Please design the cover over the robot vacuum's spinning lidar. It also feels when the robot wedges itself under furniture.

Datum: the lidar's axis, and the top of the shell's roof. The rotating head is 58 mm across and 16.5 mm high. Its beam leaves between 5.5 and 11.5 mm up and needs a nearly free view all round. The roof is 2 mm thick and has three slots, 4.4 mm wide, at a radius of 35.9 mm: one straight ahead, the others 120° either side. They allow 2 mm of travel to the rear. Under the roof runs a 2 mm slider with 2.5 mm holes at the same places; it must move with your part. A spring returns the pair with about 2 N.

Expect a push of 15 N at the top edge, household knocks and dust. Stay within 25 mm of the roof. We need 200,000 a year.

The part has to guard the head, leave the beam free and slide as one with the piece below the roof. I mould it in PC-ABS, which takes knocks well.

It is a shallow dish, 78.4 mm across and 2 mm thick. Its top stands 21 mm above the roof and leaves 2.5 mm over the head. The skirt stops at 12 mm, just above the beam.

Three posts carry it, since fewer wouldn't stand steadily and more would hide more of the view. Each is 6.8 × 5.6 mm at the foot. If one post took the whole 15 N over a 19.5 mm lever, it would see about 10 MPa.

Each post rests on the roof and continues as a 4.2 mm pin through its slot. The pins end 2.2 mm down, so the slider clamps against them and keeps 0.2 mm of play under the roof. A 1.8 mm pilot runs up each post for a 2.2 mm thread-forming screw.

CAD program (build123d, mm):

```python
"""Lidar cap. A bumper of its own: its posts slide in slots of the shell.

Drawn from the robot's centre on the floor, with -y ahead: the lidar's axis stands at y = -46.5, and the roof's top lies at z = 75.5.
"""

from math import acos, cos, radians, sin, tan
from build123d import *

SCREWS = {2.2: (1.7, 2.5, 4.8, 5), 2.9: (2.3, 3.3, 6.2, 6.8), 3.5: (2.8, 3.9, 7.2, 8)}
SMALL, MEDIUM, LARGE = SCREWS
RUN = 0.2  # running clearance in moulded eyes
SKIN = 2
ROOF = 73.5
ROOF_TOP = 75.5
HEIGHT = 96.5
LIDAR = (0, -46.5)
CAP_R = 35.9
CAP_ANGLES = (-90, 30, 150)
CAP_POSTS = [(LIDAR[0] + CAP_R * cos(radians(a)), LIDAR[1] + CAP_R * sin(radians(a))) for a in CAP_ANGLES]


def outline(*corners):
    """A polygon; a third number rounds that corner."""
    points, runs = [Vector(*c[:2]) for c in corners], []
    for k, corner in enumerate(corners):
        here = points[k]
        if len(corner) > 2 and corner[2] > 0:
            a, b = (points[k - 1] - here).normalized(), (points[(k + 1) % len(points)] - here).normalized()
            half, r = acos(a.dot(b)) / 2, corner[2]
            runs.append((here + a * (r / tan(half)), here + (a + b).normalized() * (r / sin(half) - r), here + b * (r / tan(half))))
        else:
            runs.append((here,))
    edges = []
    for run, following in zip(runs, runs[1:] + runs[:1]):
        if len(run) == 3:
            edges.append(Edge.make_three_point_arc(*run))
        if (following[0] - run[-1]).length > 1e-6:
            edges.append(Edge.make_line(run[-1], following[0]))
    return Face(Wire(edges))


def rect(u0, u1, v0, v1, r=0, grow=0):
    (u0, u1), (v0, v1), r = sorted((u0, u1)), sorted((v0, v1)), max(r + grow, 0) if r else 0
    return outline((u0 - grow, v0 - grow, r), (u1 + grow, v0 - grow, r), (u1 + grow, v1 + grow, r), (u0 - grow, v1 + grow, r))


def disc(d, at=(0, 0)):
    return Face(Wire.make_circle(d / 2, Plane((at[0], at[1], 0))))


def discs(d, places):
    return [disc(d, at) for at in places]


def polar(r, angle, centre=(0, 0)):
    return centre[0] + r * cos(radians(angle)), centre[1] + r * sin(radians(angle))


def plane(along, at=0):
    return {"x": Plane.YZ.offset(at), "y": Plane.XZ.offset(-at), "z": Plane.XY.offset(at)}[along]


def prism(sketch, start, end, draft=0, along="z"):
    """The sketch extruded from start to end, narrowing on the way by the draft."""
    way = Vector(*(float(along == axis) for axis in "xyz")) * (end - start)
    face = plane(along, start) * sketch.face()
    solid = Solid.extrude(face, way)
    if draft:
        walls = [f for f in solid.faces() if abs(f.normal_at().dot(way.normalized())) < 0.01]
        solid = solid.draft(walls, Plane(face.center(), z_dir=way), draft)
    return solid


def pad(sketches, start, end, draft=0, along="z", mode=Mode.ADD):
    add([prism(s, start, end, draft, along) for s in (sketches if isinstance(sketches, list) else [sketches])], mode=mode)


def pocket(sketches, start, end, draft=0, along="z"):
    pad(sketches, start, end, draft, along, Mode.SUBTRACT)


def turned(*corners, at=(0, 0), along="z"):
    """A profile of (radius, height) revolved about the axis through at."""
    solid = Solid.revolve(Plane.XZ * outline(*corners), 360, Axis.Z)
    return {"z": Pos(*at, 0), "y": Pos(at[0], 0, at[1]) * Rot(-90, 0, 0), "x": Pos(0, *at) * Rot(0, 90, 0)}[along] * solid


def radial(r, angle):
    """A place on the rim, whose own -y points outward."""
    return Pos(*polar(r, angle), 0) * Rot(0, 0, angle + 90)


with BuildPart() as cap:
    add(turned((0, HEIGHT), (37, HEIGHT, 1), (39, HEIGHT - 2, 1), (39.2, 87.5), (37.2, 87.5), (37, HEIGHT - SKIN, 1.5), (0, HEIGHT - SKIN), at=LIDAR))
    pad([Pos(*LIDAR) * radial(CAP_R, a) * rect(-3.4, 3.4, -2.6, 3, 2) for a in CAP_ANGLES], ROOF_TOP, HEIGHT - 1.6, -0.5)
    pad(discs(4.2, CAP_POSTS), ROOF_TOP, ROOF - RUN)
    pocket(discs(SCREWS[SMALL][0] + 0.1, CAP_POSTS), ROOF - RUN, ROOF_TOP + 14, 0.5)

result = cap.part
```
